Inside a toy's clockwork, one piece separates gears from mainspring, bears three fast pivots and anchors the spring.

Datum: winding shaft, x to the back, y up, z along the shaft.

- It is clamped between the case halves, z 0.3 to 1.5. Their outline is x -15.5 to 9.5, y -13.6 to 11.2, plus small outer ribs and hooks that run through.
- Gear side: dowels 1.8 across at (7.0, 8.7) and (-13.0, -11.1). Pointed pivots 1.2 across at (-9.64, -2.30), (-9.64, 2.50) and (-11.31, 6.25).
- Passing through: a sleeve 4.2 across at the datum, shafts 1.5 across at (-5.79, ±6.89), and snap arms 3 wide at the edge, at x -7 and 1 above, -3.5 below.
- Spring side: free to z 6.9, inside the case's 1.2 wall and clear of its 3.8 bosses round the dowels. The strip is 5 wide; its outer end is a hook of 0.7 radius. It must hold to 27 N mm and let go below 45.

It comes down blind over the pivots. Greased, indoors; 50,000 a year.

Bearings, dowel holes and spring anchor must all agree in place, so I mould them as one piece in ABS: a 1.2 mm plate with a ring on its spring side.

The ring is 14.4 mm across inside, with a 1 mm wall, 0.85 mm where the holes for the two shafts cut into it, and stands 5.25 mm high, just short of the far floor. Five notches, 1.15 mm deep, take the spring's hook. Each has a nose rounded to 0.4 mm and a face undercut by only 4 degrees, so a fully wound spring draws its hook out instead of breaking something. At 38 N mm the hook pulls with 38 / 7.2 = 5.3 N. Behind each notch the wall swells outward, so it isn't thinned there.

The pivot holes are 1.28 mm, for 0.08 of play. Funnels on the gear side, 0.4 mm deep, gather the pointed tips as the plate comes down. One dowel hole is round and the other a short slot that points to it, so the spacing of the dowels can vary a little. Shafts and sleeve pass with 0.2 mm all round.

The model, in FreeCAD:

```python
"""Partition."""

import FreeCAD as App
import Part
from FreeCAD import Vector
from math import asin, atan2, cos, degrees, dist, radians, sin, tan


def polar(radius, angle, centre=(0, 0)):
    return (centre[0] + radius * cos(radians(angle)), centre[1] + radius * sin(radians(angle)))


PLY = 2.0
GRIP = 0.1  # a corner is picked when it lies within this distance of a given point
BASE_Z = 12.0  # top of the toy's wooden base, in whose window the case sits, above the floor
REAR_LEDGE_H = 21.5  # middle of the wooden plate under the case's hook, above the top of that base
LOWER_GEAR = (12.5, 13.0)  # the second figure is the same height for the plate under the case's lip
WIND_Z = 19.0
DRAFT = 0.6
PLAY = 0.2  # all round the shafts and the sleeve; also what the dowel slot gains in length
PIVOT_PLAY = 0.08  # on the diameter of each bearing of the gear train
END_PLAY = 0.15  # between the ring and the spring case's floor and wall
LEAD_IN = 0.3
MODULE = 0.3
MAIN_TEETH, CAM_PINION, CAM_TEETH, MID_PINION, MID_TEETH, ESCAPE_PINION = 50, 10, 32, 8, 24, 8
CAM_WAY, MID_WAY, ESCAPE_WAY, PALLET_WAY = 230.0, 130.0, 90.0, 114.0  # from each shaft to the next
PALLET_SPAN = 4.1
CAM_AT = polar(MODULE * (MAIN_TEETH + CAM_PINION) / 2, CAM_WAY)
MID_AT = polar(MODULE * (CAM_TEETH + MID_PINION) / 2, MID_WAY, CAM_AT)
ESCAPE_AT = polar(MODULE * (MID_TEETH + ESCAPE_PINION) / 2, ESCAPE_WAY, MID_AT)
PALLET_AT = polar(PALLET_SPAN, PALLET_WAY, ESCAPE_AT)
UPPER_CAM_AT = (CAM_AT[0], -CAM_AT[1])
CASE_FRONT, CASE_REAR, CASE_BOTTOM, CASE_TOP = -15.5, 9.5, -13.6, 11.2  # from the winding shaft
CASE_HALF = 8.3
CASE_FLOOR = 1.4
CASE_SIDE = 1.2
CASE_R = 3.0
PARTITION_T = 1.2
FLOOR = CASE_HALF - CASE_FLOOR  # inner face of each half's floor
SPRING_ROOM = 5.4
SPRING_RIM = FLOOR - SPRING_ROOM
GEAR_RIM = SPRING_RIM - PARTITION_T
DOWEL_INSET = 2.5
DOWEL_D = 1.8
DOWEL_PLAY = 0.08
DOWELS = [(CASE_REAR - DOWEL_INSET, CASE_TOP - DOWEL_INSET), (CASE_FRONT + DOWEL_INSET, CASE_BOTTOM + DOWEL_INSET)]
SNAP_W = 3.0
SNAP_GAP = 0.1
SNAP_FLEX = 0.7
SNAP_T = 1.0  # at its tip
SNAP_ROOM = SNAP_W / 2 + 2 * SNAP_GAP
SNAPS = [((-7.0, CASE_TOP), 0), ((1.0, CASE_TOP), 0), ((-3.5, CASE_BOTTOM), 180)]
RIB_PROUD, RIB_T, LAND_H = 1.5, 1.2, 1.2
LIP_PROUD, HANGER_T, HANGER_R, HANGER_PLAY = 2.0, 1.5, 0.3, 0.1
RIB_TOP = BASE_Z - PLY - WIND_Z
LIP_FRONT = CASE_FRONT - LIP_PROUD
LIP_Y = BASE_Z + LOWER_GEAR[1] + PLY / 2 + HANGER_PLAY - WIND_Z
HOOK_Y = BASE_Z + REAR_LEDGE_H + PLY / 2 + HANGER_PLAY - WIND_Z
HOOK_THROAT = 5.2  # behind the winding shaft
PIVOT_D = 1.2
FUNNEL = 0.4  # in the partition, gathers the tip of each pivot
CURL_R = 0.7
CORE_R = 2.1
RING_R, RING_T = 7.2, 1.0
RING_H = SPRING_ROOM - END_PLAY
SLIP_NOTCHES, SLIP_WAY, SLIP_DEPTH, SLIP_RAMP, SLIP_UNDERCUT, SLIP_R = 5, 37.0, 1.15, 20.0, 4.0, 0.4
CAM_SHAFT_D = 1.5

ORIGIN, UP = Vector(0, 0, 0), Vector(0, 0, 1)
top = SPRING_RIM + RING_H
SLOPE = RING_H * tan(radians(DRAFT))  # what the draft takes off each side of the wall at its top


def span(x0, x1, y0, y1):
    """A block as thick as the partition, between two pairs of edges."""
    return Part.makeBox(x1 - x0, y1 - y0, PARTITION_T, Vector(x0, y0, GEAR_RIM))


def upright_edges(shape, places):
    """The edges through the partition's thickness at the given places."""
    middle = GEAR_RIM + PARTITION_T / 2
    return [
        e for e in shape.Edges
        if abs(e.CenterOfMass.z - middle) < GRIP
        and min(dist((e.CenterOfMass.x, e.CenterOfMass.y), place) for place in places) < GRIP
    ]


def outer_plate():
    """The case's outline with its ribs, lip and hook."""
    case = span(CASE_FRONT, CASE_REAR, CASE_BOTTOM, CASE_TOP)
    corners = [(x, y) for x in (CASE_FRONT, CASE_REAR) for y in (CASE_BOTTOM, CASE_TOP)]
    case = case.makeFillet(CASE_R, upright_edges(case, corners))
    plate = case.multiFuse([
        span(LIP_FRONT - RIB_PROUD, CASE_REAR + RIB_PROUD, RIB_TOP - RIB_T, RIB_TOP),
        span(LIP_FRONT, CASE_FRONT, RIB_TOP, RIB_TOP + LAND_H),  # bears on the front of the base's window
        span(LIP_FRONT, CASE_FRONT + CASE_SIDE, LIP_Y, LIP_Y + HANGER_T),
        span(HOOK_THROAT - HANGER_T, HOOK_THROAT, CASE_TOP, HOOK_Y + HANGER_T),
        span(HOOK_THROAT, CASE_REAR, HOOK_Y, HOOK_Y + HANGER_T),
    ]).removeSplitter()
    tips = [(LIP_FRONT, LIP_Y), (CASE_REAR, HOOK_Y), (LIP_FRONT, RIB_TOP + LAND_H)]
    plate = plate.makeChamfer(LEAD_IN, upright_edges(plate, tips))
    roots = [(CASE_FRONT, LIP_Y), (HOOK_THROAT, HOOK_Y), (HOOK_THROAT, CASE_TOP), (HOOK_THROAT - HANGER_T, CASE_TOP)]
    return plate.makeFillet(HANGER_R, upright_edges(plate, roots))


def snap_rooms():
    """The room for each snap arm, at the case's outer face."""
    rooms = []
    for at, turn in SNAPS:
        room = Part.makeBox(2 * SNAP_ROOM, 2 * SNAP_T + SNAP_FLEX, PARTITION_T,
                            Vector(-SNAP_ROOM, -SNAP_T - SNAP_FLEX, GEAR_RIM))
        room.rotate(ORIGIN, UP, turn)
        room.translate(Vector(*at, 0))
        rooms.append(room)
    return rooms


def dowel_holes():
    """A round hole and a short slot that points to it."""
    r, half = (DOWEL_D + DOWEL_PLAY) / 2, PLAY / 2
    hole = Part.makeCylinder(r, PARTITION_T, Vector(*DOWELS[0], GEAR_RIM))
    outline = Part.Wire([
        Part.LineSegment(Vector(-half, -r, 0), Vector(half, -r, 0)).toShape(),
        Part.Arc(Vector(half, -r, 0), Vector(half + r, 0, 0), Vector(half, r, 0)).toShape(),
        Part.LineSegment(Vector(half, r, 0), Vector(-half, r, 0)).toShape(),
        Part.Arc(Vector(-half, r, 0), Vector(-half - r, 0, 0), Vector(-half, -r, 0)).toShape(),
    ])
    slot = Part.Face(outline).extrude(Vector(0, 0, PARTITION_T))
    slot.rotate(ORIGIN, UP, degrees(atan2(DOWELS[0][1] - DOWELS[1][1], DOWELS[0][0] - DOWELS[1][0])))
    slot.translate(Vector(*DOWELS[1], GEAR_RIM))
    return [hole, slot]


PIVOT_HOLES = [(at, PIVOT_D + PIVOT_PLAY) for at in (MID_AT, ESCAPE_AT, PALLET_AT)]
PASS_HOLES = [((0, 0), 2 * (CORE_R + PLAY)), (CAM_AT, CAM_SHAFT_D + 2 * PLAY), (UPPER_CAM_AT, CAM_SHAFT_D + 2 * PLAY)]


def spring_well():
    """The room for the mainspring, with the notches in which its outer hook catches."""
    foot = polar(SLIP_DEPTH, SLIP_UNDERCUT, (RING_R, 0))
    undercut = radians(SLIP_UNDERCUT)
    nose_way = SLIP_UNDERCUT + degrees(asin((SLIP_R - RING_R * sin(undercut)) / (RING_R + SLIP_R)))
    nose = polar(RING_R + SLIP_R, nose_way)  # centre of the rounding
    split = 2.0  # the ramp's side of each notch, from this angle before its nose, is a separate block

    # corners of a notch at the bottom and the top of the well
    corners = []
    for z, grow in ((SPRING_RIM, 0.0), (top, SLOPE)):
        end = foot[0] + grow
        corners.append([Vector(*p, z) for p in (
            polar(RING_R + grow, -split),
            (end, -end * tan(radians(split))),
            (end, (end - RING_R) * tan(undercut) + grow / cos(undercut)),
            polar(SLIP_R - grow, SLIP_UNDERCUT - 90, nose),
            polar(RING_R + grow, nose_way),
        )])
    low, high = corners
    sides = [Part.Face(Part.makePolygon([low[i], low[i + 1], high[i + 1], high[i], low[i]])) for i in range(3)]
    line = Part.LineSegment(low[4], high[4]).toShape()
    sides.append(line.revolve(Vector(*nose, 0), UP, 90 + SLIP_UNDERCUT - nose_way))
    sides.append(line.revolve(ORIGIN, UP, 360 / SLIP_NOTCHES - split - nose_way))

    # the ramp, which leans outward with the draft
    start = polar(RING_R, -SLIP_RAMP)
    heel = (foot[0], foot[1] - CURL_R)
    way = atan2(heel[1] - start[1], heel[0] - start[0])
    points = [polar(-1.0, degrees(way), start), heel, (foot[0], -0.1), (RING_R - 0.7, -0.1)]
    points = [Vector(*p, SPRING_RIM) for p in points]
    lean = Vector(SLOPE, SLOPE * (sin(way) - 1) / cos(way), RING_H)
    ramp = Part.Face(Part.makePolygon(points + points[:1])).extrude(lean)

    faces, ramps = [], []
    for k in range(SLIP_NOTCHES):
        turn = SLIP_WAY + k * 360 / SLIP_NOTCHES
        for side in sides:
            face = side.copy()
            face.rotate(ORIGIN, UP, turn)
            faces.append(face)
        block = ramp.copy()
        block.rotate(ORIGIN, UP, turn)
        ramps.append(block)
    caps = []
    for z in (SPRING_RIM, top):
        rim = [e for f in faces for e in f.Edges if all(abs(v.Z - z) < 1e-6 for v in e.Vertexes)]
        caps.append(Part.Face(Part.Wire(Part.sortEdges(rim)[0])))
    well = Part.Solid(Part.Shell(faces + caps))
    return well.multiFuse(ramps).removeSplitter()


def ring():
    """The outside of the wall round the mainspring, which swells behind each notch."""
    swells = []
    swell_r = 2 * SLIP_DEPTH + RING_T
    for k in range(SLIP_NOTCHES):
        swell = Part.makeCone(swell_r, swell_r - SLOPE, RING_H, Vector(SLIP_DEPTH - RING_R, 0, SPRING_RIM))
        swell.rotate(ORIGIN, UP, 180 + SLIP_WAY - SLIP_RAMP / 5 + k * 360 / SLIP_NOTCHES)
        swells.append(swell)
    outer_r = RING_R + RING_T
    body = Part.makeCone(outer_r, outer_r - SLOPE, RING_H, Vector(0, 0, SPRING_RIM))
    body = body.multiFuse(swells).removeSplitter()
    # keeps clear of the case's rear wall
    x, far, y = CASE_REAR - CASE_SIDE - END_PLAY, CASE_REAR + CASE_R, CASE_BOTTOM
    points = [Vector(x, y, SPRING_RIM), Vector(far, y, SPRING_RIM), Vector(far, y, top), Vector(x - SLOPE, y, top)]
    beyond = Part.Face(Part.makePolygon(points + points[:1])).extrude(Vector(0, -2 * CASE_BOTTOM, 0))
    return body.cut(beyond)


wall = ring().cut(spring_well())
mouth = Part.makeCone(RING_R, RING_R + FUNNEL, FUNNEL, Vector(0, 0, top - FUNNEL))
mouth.rotate(ORIGIN, UP, SLIP_WAY - 2)  # its seam falls in a notch
wall = wall.cut(mouth)

partition = outer_plate().cut(snap_rooms() + dowel_holes())
partition = partition.fuse(wall).removeSplitter()
holes = [
    Part.makeCylinder(diameter / 2, top - GEAR_RIM, Vector(*at, GEAR_RIM))
    for at, diameter in PASS_HOLES + PIVOT_HOLES
]
partition = partition.cut(holes)
funnels = [
    Part.makeCone(diameter / 2 + FUNNEL, diameter / 2, FUNNEL, Vector(*at, GEAR_RIM))
    for at, diameter in PIVOT_HOLES
]
partition = partition.cut(funnels).removeSplitter()

result = partition
Part.show(result)
```
